- Needed: 2,000 a year, four per microplate stacker. One part must fit all four places.
- Job: carry one side of a lift-out magazine, guide it into place by hand, and bear a cam shaft that turns a quarter turn at a time, without grease.
- Datum: magazine's centre, z = 0 at the underside of its foot.
- Foot: flat out to x = 77, y = ±51. Its skirt reaches x = 67.4, y = ±44, z = -12. It may arrive 3 mm off.
- Cam shaft: 7.94 mm, along y at x = 73, z = -7.
- A pivoting catch, 54 mm long, swings at mid-length down to z = -11.
- Side plate: top edge at z = -24, x = 72.5 to 78.5. The housing's inner face is at x = 78.5.
- Plates pass inside x = 64.2.
- A lock block outside the housing is held to this part at z = -19.
- Loads: 20 N from the magazine, 11 N from the shaft.
- Spills, 70% ethanol, 18 to 40 °C.

Acetal slides dry against both the shaft and the magazine, and withstands ethanol, so the seat is also the shaft's bearing. It is milled, 104 x 12.4 x 24 mm.

- **Shape:** two end posts, 14 mm long, stand on a bar 9 mm high. The gap of 76 mm between them leaves the catch free to swing.
- **Locating:** pockets in the posts leave the skirt 0.2 mm of play on each side. Their upper edges flare by 3 mm at 45 degrees, which catches a magazine set down that far off.
- **Bearings:** 8.3 mm bores give the shaft 0.36 mm of play. At 11 N the pressure is 11 / (7.94 x 14) = 0.1 MPa. The walls beside the bores go down to 1.25 mm, because skirt and housing leave only 11.1 mm between them.
- **Fixing:** two screws go down through the bar into the side plate's edge. Threads for the lock block lie evenly about the middle, so the part can be turned round for the opposite side.

The model, in build123d:

```python
"""Magazine seat. x and y run from the magazine's centre; the underside of its foot, the brief's z = 0, is at z = 158 here."""

from build123d import *

NEST_L = 128.4
NEST_YS = (-91, -181)
FOOT_H = 10
HOUSING_X = 80
SHEET = 1.5
SOFFIT_Z = 71
TAIL_Y = 330
GATE_Z = 155
SOCKET_Y = 308
USB_X = -20
USB_HOLES = [(10.5, 0), (-10.5, 0)]
FLOOR_Z, PLATE_T, SIDE_TOP, FRONT_Y, REAR_Y, SILL_Z, SPINE_Z, POST_T = 14, 6, 134, 24, 264, 94.5, 109, 8
OUTER_X = HOUSING_X - SHEET
INNER_X, EDGE_X = OUTER_X - PLATE_T, OUTER_X - PLATE_T / 2
TOWER_Y, DECK_Z = FRONT_Y - PLATE_T, SPINE_Z + PLATE_T
BOARD_T = 1.6
BOARD_Z = 240
BOARD_GAP = 5
BOARD_HOLES = [(0, -11), *[(u, v) for u in (-61, 61) for v in (-50, 50)]]
MAGAZINE_YS = (87, 204)
WALL_Y = 47.6
FRAME_X = 77
FRAME_Y = 51
SEAT_Z = 158
SKIRT_X = 67.4
SKIRT_Y = 44
BOSS_X = 81
STUD_Z = 169
HANDLE_Z = 556
HANDLE_W = 17
SLEEVE = 0.6
BAR_W = 18
BAR_T = 2
BAR_Z = HANDLE_Z - HANDLE_W / 2 - SLEEVE - BAR_W / 2
HEEL_Z = 165.5
DOG_GAP = 0.8
CAM_X = 73
CAM_Z = 151
CAM_D = 7.94
CAM_YS = (35, 275.5)
CAM_FLAG_R = 14
CAM_SPACER = 23
COUPLING_L = 16
COUPLING_HUB = 5
SEAT_BAR_Z, SEAT_BORE, SEAT_PLAY, SEAT_LEAD = 143, 8.3, 0.2, 3
LOCK_FRONT = (92, 77, 164.5)
GUIDE_H = 10
SHAFT_FLAT = 0.5
POST_Y = sum(MAGAZINE_YS) / 2
LIFT_RAIL_Y = POST_Y - POST_T / 2 - MAGAZINE_YS[0]
LIFT_NUT_Z = 44.5
LIFT_BLOCK_Z = 34
FORK_Z = 51
FORK_T = 2
LIFT_FLAG_X = 18
LIFT_HOME = 1
ARM_HOME = 5
BELT_X = 20
BELT_Z = 120
IDLER_Y = -5
DRIVE_Y = 314
CLAMP_Y = 7
CARRIER_BLOCK_Y = 12
FLAG_X = -20
BRIDGE_Z = DECK_Z + GUIDE_H
BRIDGE_T = 6
ARM_SCREW = (-34, -3.5)
ARM_BLOCK_Z = 264
SHELF_Z = 287
ARM_FLAG_X = -44
WRIST_CENTRES = 71.6
WRIST_BELT_Z = 254
WRIST_MOTOR_Z = 260
EAR_X = 40
EAR_Y = -34
WRIST_Y = -171
BEAM_Z, BEAM_TOP, POSTS, POST_H = 237, 249, ((-7, -55), (7, -55), (0, -139)), 38
LINK_Z = 222
BOX_X = 34
BOX_Y = 41
BOX_TOP = 230
BOX_COVER = 2
FINGER_Y = 45
FINGER_HOLES = ((-6, 196), (-6, 186), (16, 186))
BRACKET_X = 8.5
OVAL_Z = 211
WRIST_MOTOR_Y = WRIST_Y + WRIST_CENTRES
UP, DOWN, RIGHT, LEFT, BACK, FORE = (0, 0, 1), (0, 0, -1), (1, 0, 0), (-1, 0, 0), (0, 1, 0), (0, -1, 0)
SIDES = (1, -1)
CUT = Mode.SUBTRACT
UNDER = (Align.CENTER, Align.CENTER, Align.MAX)


def at(x, y, z, out=UP, x_dir=None):
    return Plane((x, y, z), x_dir=x_dir, z_dir=out).location


HERE, HALF_TURN = Location(), Rot(Z=180)
MAGAZINES = [Pos(Y=y) for y in MAGAZINE_YS]
FLANKS = [m * turn for m in MAGAZINES for turn in (HERE, HALF_TURN)]
LIFTS = [MAGAZINES[0], MAGAZINES[1] * HALF_TURN]
GRIPPER = Pos(Y=NEST_YS[0])
JAWS = [GRIPPER, GRIPPER * HALF_TURN]
CAMS = [Pos(CAM_X, 0, CAM_Z), Pos(-CAM_X, 0, CAM_Z) * Rot(Y=180)]
CAM_MOTORS = [c * at(0, REAR_Y + PLATE_T + CAM_SPACER, 0, FORE, LEFT) for c in CAMS]
COUPLINGS = [c * at(0, CAM_YS[1] - COUPLING_HUB, 0, BACK, LEFT) for c in CAMS]
COUPLING_BORES = ((CAM_D, COUPLING_HUB / 2), (4, COUPLING_L - COUPLING_HUB / 2))
PULLEYS = [Pos(BELT_X, DRIVE_Y, BELT_Z), at(0, WRIST_MOTOR_Y, WRIST_BELT_Z, DOWN, RIGHT)]
BOARD = at(0, REAR_Y + PLATE_T + BOARD_GAP, BOARD_Z, BACK, LEFT)
SENSORS = [*[at(-LIFT_FLAG_X, POST_Y - s * POST_T / 2, LIFT_NUT_Z + LIFT_HOME, (0, -s, 0), LEFT) for s in SIDES],
           at(FLAG_X, 316, DECK_Z, UP, LEFT), at(ARM_FLAG_X, TOWER_Y, BEAM_TOP + 12.5 + ARM_HOME, FORE, LEFT)]
PLATE_SENSOR = at(32, TOWER_Y, GATE_Z + 12, FORE, RIGHT)


def square(u, v, across, along=None):
    """The four corners of a hole pattern."""
    return [(u + i * across / 2, v + j * (along or across) / 2) for i in SIDES for j in SIDES]


SCREWS = {
    "sides": ("Cap screw M3x10", [at(s * EDGE_X, y, FOOT_H, DOWN) for s in SIDES for y in (60, 228)]),
    "post": ("Cap screw M3x10", [at(x, POST_Y, FOOT_H, DOWN) for x in (-26, 18)]),
    "front bulkhead": ("Button screw M3x12", [at(s * EDGE_X, TOWER_Y, z, FORE) for s in SIDES for z in (34, 122, 148, 182)]),
    "rear bulkhead": ("Button screw M3x12", [at(s * EDGE_X, REAR_Y + PLATE_T, z, BACK) for s in SIDES for z in (34, 122)]),
    "spine": ("Button screw M3x12", [at(x, POST_Y, DECK_Z) for x in (-13, 20)]),
    "sills": ("Cap screw M3x20", [at(x, 0, SILL_Z, DOWN) for x in (-11, 20)], [Pos(Y=FRONT_Y - 3), Pos(Y=REAR_Y + 3)]),
    "board": ("Button screw M3x12", [BOARD * Pos(u, v, BOARD_T) for u, v in BOARD_HOLES]),
    "panel foot": ("Button screw M3x6", [at(s * 50, 277, FLOOR_Z + SHEET) for s in SIDES]),
    "panel top": ("Black screw M3x8", [at(x, TAIL_Y, SPINE_Z + 3, BACK) for x in (-29, -11)]),
    "usb": ("Button screw M2.5x4", [at(USB_X + x, SOCKET_Y, SOFFIT_Z, DOWN) for x, _ in USB_HOLES]),
    "housing": ("Black screw M3x8", [at(s * HOUSING_X, y, 128, (s, 0, 0)) for s in SIDES for y in (40, 61)]),
    "housing side": ("Black screw M3x8", [at(HOUSING_X, y, 22, RIGHT) for y in (84, 212)]),
    "front cover": ("Tapping screw 4.2x16", [at(s * 75, FRONT_Y, z, BACK) for s in SIDES for z in (200, 345)]),
    "rear cover": ("Tapping screw 4.2x16", [at(s * 73, REAR_Y, z, FORE) for s in SIDES for z in (227, 317)]),
    "lift sensors": ("Button screw M3x5", [s * Pos(10, 0, 1.5) for s in SENSORS[:2]]),
    "carrier sensor": ("Button screw M3x6", [SENSORS[2] * Pos(10, 0, 1.5)]),
    "arm sensor": ("Button screw M3x6", [SENSORS[3] * Pos(10, 0, 1.5)]),
    "plate sensor": ("Button screw M3x12", [PLATE_SENSOR * Pos(s * 5, 2, 7) for s in SIDES]),
    "lift motors": ("Cap screw M3x8", [at(x, y, FOOT_H, DOWN) for m in MAGAZINE_YS for x, y in square(0, m, 31)]),
    "lift rails": ("Cap screw M3x8", [o * at(0, LIFT_RAIL_Y - 3, z + k, FORE) for o, z in zip(LIFTS, (22, 42)) for k in (0, 60)]),
    "lift block": ("Cap screw M3x8", [at(x, LIFT_RAIL_Y - GUIDE_H - 5.5, z, FORE) for x, z in square(0, LIFT_BLOCK_Z, 15, 10)], LIFTS),
    "lift nut": ("Cap screw M3x12", [at(0, s * 8, FORK_Z + FORK_T) for s in SIDES], LIFTS),
    "fork": ("Cap screw M3x8", [at(0, 30, FORK_Z + FORK_T)], LIFTS),
    "carrier guide": ("Cap screw M3x8", [at(0, y, DECK_Z + 3) for y in (-1, 19, 119, 219, 319)]),
    "carrier motor": ("Button screw M2.5x10", [at(x, y, DECK_Z) for x, y in square(BELT_X, DRIVE_Y, 23)]),
    "bridge": ("Countersunk screw M3x8", [at(x, y, BRIDGE_Z + BRIDGE_T - 0.5) for x, y in square(0, CARRIER_BLOCK_Y, 15, 16)]),
    "idler": ("Button screw M3x25", [at(BELT_X, IDLER_Y, BELT_Z + 4.5)]),
    "belt clamp": ("Button screw M3x12", [at(BELT_X + 0.5, CLAMP_Y, BRIDGE_Z + BRIDGE_T)]),
    "rails": ("Button screw M3x25", [at(s * (NEST_L / 2 + SHEET), y, BRIDGE_Z + 3, (s, 0, 0)) for s in SIDES for y in (-5, 6)]),
    "ears": ("Button screw M3x16", [at(s * EAR_X, EAR_Y + 5, BRIDGE_Z + 3, (-s, 0, 0)) for s in SIDES]),
    "strips": ("Button screw M2.5x10", [at(s * (NEST_L / 2 + SHEET), y + k * 27, 125, (s, 0, 0)) for s in SIDES for y in NEST_YS for k in SIDES]),
    "pulley": ("Set screw M3x4", [at(6, 0, 7, RIGHT)], PULLEYS),
    "seat": ("Button screw M3x16", [at(EDGE_X, s * 31, SEAT_BAR_Z) for s in SIDES], FLANKS),
    "cam motor": ("Cap screw M2.5x30", [at(0, s * 14, -1.5, DOWN) for s in SIDES], CAM_MOTORS),
    "cam flag": ("Cap screw steel M3x16", [at(1.5 - CAM_FLAG_R, REAR_Y - 4.5, 0, LEFT)], CAMS),
    **{name: (f"Set screw M3x{length}", [at(d / 2 - SHAFT_FLAT + length, 0, z, RIGHT)], COUPLINGS)
       for name, length, (d, z) in zip(("shaft hub", "motor hub"), (4, 6), COUPLING_BORES)},
    "front blocks": ("Countersunk screw M3x20", [at(s * LOCK_FRONT[0], MAGAZINE_YS[0] + k * 8, 139, (s, 0, 0)) for s in SIDES for k in SIDES]),
    "rear blocks": ("Button screw M3x16", [at(s * INNER_X, y, 129, (-s, 0, 0)) for s in SIDES for y in (205, 250)]),
    "wall": ("Cap screw M3x8", [at(FRAME_X - 3, y, 181, RIGHT) for y in (-36, 0, 36)], FLANKS),
    "stud": ("Cap screw M4x5", [at(BOSS_X, 0, STUD_Z, RIGHT)], FLANKS),
    "dog": ("Set screw M4x8", [at(74.1, s * 17, HEEL_Z + DOG_GAP - 8, DOWN) for s in SIDES], FLANKS),
    "cross bar": ("Pan screw M4x6", [at(s * 61.5, -WALL_Y - BAR_T, BAR_Z, FORE) for s in SIDES], MAGAZINES),
    "arm guide": ("Cap screw M3x8", [at(0, TOWER_Y - 3, z, FORE) for z in (170, 230, 290)]),
    "arm block": ("Cap screw M3x16", [at(x, TOWER_Y - GUIDE_H - 13.5, z, FORE) for x, z in square(0, ARM_BLOCK_Z, 15, 16)]),
    "arm nut": ("Cap screw M3x16", [at(ARM_SCREW[0] + s * 8, ARM_SCREW[1], BEAM_TOP + 12.5) for s in SIDES]),
    "arm motor": ("Countersunk screw M3x12", [at(x, y, SHELF_Z, DOWN) for x, y in square(*ARM_SCREW, 31)]),
    "shelf": ("Button screw M3x12", [at(ARM_SCREW[0] + s * 9, FRONT_Y, SHELF_Z + POST_T / 2, BACK) for s in SIDES]),
    "beam": ("Cap screw M4x16", [at(0, y, BEAM_Z + 4.5, DOWN) for y in (-9, 2)]),
    "wrist motor": ("Cap screw M2.5x20", [at(x, y, WRIST_MOTOR_Z - 16.5, DOWN) for x, y in square(0, WRIST_MOTOR_Y, 23)]),
    "wrist pulley": ("Set screw M3x4", [at(0, WRIST_Y + 9.5, WRIST_BELT_Z + 7, BACK)]),
    "arm cover": ("Cap screw M3x8", [at(x, y, BEAM_TOP + POST_H + 2) for x, y in POSTS]),
    "link": ("Button screw M3x35", [at(s * 9, 11 - BOX_Y, LINK_Z, BACK) for s in SIDES], [GRIPPER]),
    "box covers": ("Black screw M3x8", [at(s * (BOX_X + BOX_COVER), k * 35, LINK_Z, (s, 0, 0)) for s in SIDES for k in SIDES], [GRIPPER]),
    "bracket": ("Button screw M2.5x8", [at(-28, s * 24, BOX_TOP) for s in SIDES], [GRIPPER]),
    "grip motor": ("Button screw M2.5x4", [at(BRACKET_X + 1.5, s * 14, OVAL_Z, RIGHT) for s in SIDES], [GRIPPER]),
    "grip cam": ("Set screw M3x3", [at(0, 0, OVAL_Z + 4.5)], [GRIPPER]),
    "finger": ("Cap screw M3x8", [at(x, -FINGER_Y - SHEET, z, FORE) for x, z in FINGER_HOLES], JAWS),
}
CLEARANCE = {2: 2.4, 2.5: 2.9, 3: 3.4, 4: 4.5, 4.2: 4.5}


def screw_size(kind):
    return [float(n) for n in kind.split()[-1].lstrip("M").split("x")]


def seats(group, origin=HERE):
    """Where the heads of a group of screws bear, as seen from an origin."""
    _, places, origins = (*SCREWS[group], [HERE])[:3]
    return [origin.inverse() * o * p for o in origins for p in places]


def bore(places, d, depth):
    with Locations(*places):
        Cylinder(d / 2, depth, align=UNDER, mode=CUT)


def clear(*groups, origin=HERE, sunk=0, play=0):
    """Clearance holes for groups of screws, counterbored if sunk."""
    for group in groups:
        kind = SCREWS[group][0]
        d, length = screw_size(kind)
        bore(seats(group, origin), CLEARANCE[d] + play, length)
        with Locations(*[seat * Pos(Z=sunk) for seat in seats(group, origin)]):
            if kind.startswith("Countersunk"):
                Cone(0, 3.4 + sunk, 3.4 + sunk, align=UNDER, mode=CUT)
            elif sunk:
                Cylinder(d + play / 2, sunk, align=UNDER, mode=CUT)


def tap(*groups, origin=HERE, past=2):
    """Tapped holes that end past the screws' tips."""
    for group in groups:
        d, length = screw_size(SCREWS[group][0])
        bore(seats(group, origin), d, length + past)


def level(z):
    return Plane.XY.offset(z)


def block(xs, ys, zs, mode=Mode.ADD):
    with Locations((min(xs), min(ys), min(zs))):
        Box(*(abs(b - a) for a, b in (xs, ys, zs)), align=Align.MIN, mode=mode)


def outline(*corners, mode=Mode.ADD):
    """A polygon in the open sketch; a corner's third number is its radius."""
    face = Face(Wire.make_polygon([c[:2] for c in corners]))
    for u, v, r in (c for c in corners if len(c) == 3):
        face = face.fillet_2d(r, [face.vertices().sort_by_distance((u, v, 0))[0]])
    add(face, mode=mode)


def both_halves(*half):
    return [*half, *[(-c[0], *c[1:]) for c in reversed(half)]]


flared = True

end, x, y = FRAME_Y + 1, SKIRT_X + SEAT_PLAY, SKIRT_Y + SEAT_PLAY
with BuildPart() as p:
    block((66, OUTER_X - 0.1), (-end, end), (SIDE_TOP, SEAT_Z))
    for half, depth in ((38, OUTER_X), (y, x)):  # room for the dog, and the corners that locate the skirt
        with BuildSketch(Plane.YZ):
            outline(*both_halves((half, SEAT_BAR_Z, 2.8), (half, SEAT_Z)))
        extrude(amount=depth, mode=CUT)
    if flared:
        with BuildSketch(level(SEAT_Z)):
            RectangleRounded(2 * (x + SEAT_LEAD), 2 * (y + SEAT_LEAD), SEAT_LEAD + 0.5)
        extrude(amount=SEAT_LEAD + 0.3, dir=DOWN, taper=45, mode=CUT)
    bore([at(CAM_X, end, CAM_Z, BACK)], SEAT_BORE, 2 * end)
    clear("seat", origin=FLANKS[0])
    tap("front blocks", origin=FLANKS[0], past=7)

result = p.part
```
